In a sampler's tower, a motor with a lead screw raises an arm that runs on two upright rods. Two plates, one below and one above, hold this lift together in the tower.

X is from the tower's middle, Y forward from its rear wall's inner face.

- Rods: 6 mm ground, at X ±13, Y 63.5, their ends held in both plates.
- Lead screw: 8 mm, at Y 38.5. Its motor hangs under the lower plate: 42.3 mm square, 22 mm pilot, four M3 threads on a 31 mm square, 4.5 mm deep.
- Front panel: a folded channel with inner faces at X ±20.5 and Y 86; its sides reach back to Y 73.5. Panel and rear wall may be drilled for screws.
- With the arm up, a 1 mm sensor vane passes the upper plate between Y 6 and 14.
- Thrust: 245 N, if the motor stalls.

200 plates a year; fewer kinds of piece are welcome.

Both plates need the same rod positions, so one piece does both jobs, turned over. Rods, pilot and motor holes must agree closely, so it is milled from aluminium, 40.5 x 84.5 x 8 mm, and anodised.

- The rod bores are blind, 6.5 mm deep: the rods stop in them, and a set screw from each side holds them.
- The pilot hole is 22.1 mm and goes right through, so the screw passes it. M3 x 12 screws through 8 mm leave 4 mm in the motor's threads.
- The width leaves 0.25 mm to the panel on each side.
- Threads in the sides take the panel, and two in the back edge take the rear wall. The panel thus ties the plates' front ends.
- Between those screws, 79 mm apart, 245 N at the lead screw gives about 4,800 N mm. Beside the pilot 18.4 mm of width remains, or 196 mm³: 25 MPa.
- A notch 13 mm wide and 19 mm deep lets the vane through.

The part in CadQuery (millimetres):

```python
"""Lift plate. One carries the motor and one, turned over, the rods' upper ends; the vane passes through the notch.
Here y runs toward the rear wall, whose inner face is at y = 98.5; the motor's flange lies on z = 0."""

import cadquery as cq

M3 = 3
M3_FIT = 3.4
THREAD = 8  # depth of a blind M3 thread
PITCH = {2: 0.4, 3: 0.5, 4: 0.7}
LEAD_IN = 0.4
NEMA_HOLES = 31
NEMA_PILOT = 22
NEMA_SEAT = NEMA_PILOT + 0.1
PANEL_SCREW_Y = 19.5
LIFT_PLATE = (40.5, 84.5, 8)
LIFT_PLATE_Y = 14
LIFT_PLATE_SCREW = 12
LIFT_ROD_SEAT, VANE_NOTCH = 6.5, (13, 19)
LIFT_ROD_D, LIFT_ROD_X, LIFT_ROD_Y, LIFT_SCREW_Y = 6, 13, 35, 60


def tapped(depth=THREAD):
    """Blind M3 threads, drilled three pitches deeper."""
    drill = M3 - PITCH[M3]
    deep = depth + 3 * PITCH[M3]
    return (
        cq.Workplane("XY")
        .polyline([(0, 0), (M3 / 2, 0), (M3 / 2, -depth), (drill / 2, -depth),
                   (drill / 2, -deep), (0, -deep - 0.3 * drill)])
        .close()
        .revolve(360, (0, 0), (0, 1))
    )


w, length, t = LIFT_PLATE
half, back, (notch, deep) = w / 2, LIFT_PLATE_Y + length, VANE_NOTCH

vane_notch = (
    cq.Workplane("XY", origin=(0, back - deep, 0))
    .box(notch, deep, t, centered=(True, False, False))
    .edges("|Z and <Y").fillet(6)
)

plate = (
    cq.Workplane("XY", origin=(0, LIFT_PLATE_Y, 0))
    .box(w, length, t, centered=(True, False, False))
    .edges("|Z and <Y").fillet(1)
    .cut(vane_notch)
    .faces("<Z").workplane(origin=(0, LIFT_SCREW_Y, 0))
    .cskHole(NEMA_SEAT, NEMA_SEAT + 2 * LEAD_IN, 90)
    .faces("<Z").workplane(origin=(0, LIFT_SCREW_Y, 0))
    .rarray(NEMA_HOLES, NEMA_HOLES, 2, 2)
    .hole(M3_FIT)
    .faces(">Z").workplane(origin=(0, LIFT_ROD_Y, t))
    .pushPoints([(-LIFT_ROD_X, 0), (LIFT_ROD_X, 0)])
    .cskHole(LIFT_ROD_D, LIFT_ROD_D + 2 * LEAD_IN, 90, LIFT_ROD_SEAT)
)

for side, face in ((-1, "<X"), (1, ">X")):
    plate = (
        plate.faces(face).workplane(origin=(side * half, LIFT_ROD_Y, t / 2))
        .hole(M3, half - LIFT_ROD_X)
        .cut(tapped().rotate((0, 0, 0), (0, 0, 1), -90 * side).translate((side * half, PANEL_SCREW_Y, t / 2)))
    )

for x in (-LIFT_PLATE_SCREW, LIFT_PLATE_SCREW):
    plate = plate.cut(tapped().translate((x, back, t / 2)))

result = plate
```
